This is the front of an operator's panel, one a year, on an open box of 300 x 200 mm with M4 threads at the corners of a 283 x 170 mm rectangle. It carries a touch screen, with a body of 149 x 114 mm, a bezel of 175 x 140 mm and four M4 screws at 163 x 128 mm, and three controls for 22 mm holes: a stop button with a 32 mm head, a hand dial with a 72 mm head and a selector with a 30 mm head. The operator must find the stop at once, and work the dial while watching the screen.

The screen takes most of the width, so it goes to the left, 42 mm off centre, and the controls share the strip on its right.

The stop button has the upper right corner to itself. The dial is the largest head, so it sits low, where the hand rests beside the screen, with 16 mm to the bezel. The selector goes between them, with 14 mm to the dial.

A flat 3 mm sheet of DC01 is stiff enough for a struck button and thin enough for the controls' ring nuts. Every feature goes straight through, so the laser cuts it all at once and nothing is bent.

The window is 150 x 115 mm, 1 mm over the screen's body, and the bezel hides its edge. The control holes are 22.3 mm, and all screw holes 4.5 mm. Paint follows.

CAD program (CadQuery, mm):

```python
"""Panel face."""

import cadquery as cq


def row(count, pitch, middle=0):
    return [middle + pitch * (k - (count - 1) / 2) for k in range(count)]


def cross(us, vs):
    return [(u, v) for u in us for v in vs]


def four(du, dv, u=0, v=0):
    return cross(row(2, du, u), row(2, dv, v))


CLEAR = {4: 4.5, 5: 5.5, 6: 6.6, 8: 9, 10: 11, 12: 13.5, 16: 17.5}
PANEL = (300, 200, 115)
FACE_T = 3
FACE_HOLES = four(283, 170)
SCREEN_CUT = (150, 115)
SCREEN_X = -42
SCREEN_HOLES = four(163, 128, SCREEN_X)
STOP_AT, DIAL_AT, SELECTOR_AT, CONTROL_D = (95, 62), (98, -50), (118, 12), 22  # IEC 60947-5-1 holes


def rounded(w, h, r, at=(0, 0)):
    """A plate as thick as the face, with its top at z = 0."""
    return (
        cq.Workplane("XY")
        .workplane(offset=-FACE_T)
        .center(*at)
        .rect(w, h)
        .extrude(FACE_T)
        .edges("|Z")
        .fillet(r)
    )


result = (
    rounded(*PANEL[:2], 2)
    .cut(rounded(*SCREEN_CUT, 2, (SCREEN_X, 0)))
    .faces(">Z")
    .workplane(origin=(0, 0, 0))
    .pushPoints([STOP_AT, DIAL_AT, SELECTOR_AT])
    .hole(CONTROL_D + 0.3, FACE_T)
    .faces(">Z")
    .workplane(origin=(0, 0, 0))
    .pushPoints(FACE_HOLES + SCREEN_HOLES)
    .hole(CLEAR[4], FACE_T)
)
```
